Two 8 mm side plates of a seabed crawler stand upright with their inner faces 504 mm apart. Their upper ends are free, and a belt drive outside each plate tips them outward. This bar ties them together. An M5 screw comes through a 5.5 mm hole in each plate, on the bar's axis. Worked out from the belt's greatest pull, the bar sees about 350 N of tension. The nearest neighbour is a 60 mm tube that runs parallel to the bar; its axis can come within 37.4 mm of the bar's. The bar is under sea water whenever the machine works. Its screws are stainless steel; the plates are bare under the screws' heads and are joined, metal to metal, to the crawler's zinc anodes. There are four in a crawler, so eight a year.

Length is what matters here, because the bar sets the plates' spacing: it is faced to 504 mm. I use 8 mm round 6061 bar, tapped M5 in both ends, so the stock's own surface stays and only the ends are worked.

Around the thread 31 mm² of metal is left, and 350 N gives 11 MPa. A thinner bar would leave little wall round an M5 thread and little shoulder beside the plate's 5.5 mm hole. At 8 mm it still clears the neighbouring tube by 3.4 mm. The threads are 11 mm deep: an M5 × 16 screw through the 8 mm plate uses 8 mm of them. Ends are chamfered by 0.5 mm and the bar is anodised against the sea, with both threads masked. They stay bare so that the screws connect the bar to the plates and their anodes; anodised threads could leave it without that protection, next to stainless steel.

The part in CadQuery (millimetres):

```python
"""Tie bar."""

import cadquery as cq

PITCH = {3: 0.5, 4: 0.7, 5: 0.8, 6: 1.0, 8: 1.25, 12: 1.5}
RUN_OUT = 3  # pitches of drilled hole under a blind thread
EDGE = 0.5  # lead-in chamfer of turned pieces
SIDE_X = 252
TIE_D = 8
TIE_THREAD = 11


def tap(body, end, thread, depth):
    """Blind tapped holes."""
    return (
        body.faces(end)
        .workplane(origin=(0, 0, 0))
        .hole(thread, depth)
        .faces(end)
        .workplane(origin=(0, 0, 0))
        .hole(thread - PITCH[thread], depth + RUN_OUT * PITCH[thread])
    )


diameter = TIE_D
length = 2 * SIDE_X
thread = 5
depth = TIE_THREAD

rod = cq.Workplane("XY").circle(diameter / 2).extrude(length)
rod = rod.faces("<Z or >Z").edges().chamfer(EDGE)
rod = tap(rod, ">Z", thread, depth)
rod = tap(rod, "<Z", thread, depth)

result = rod
```
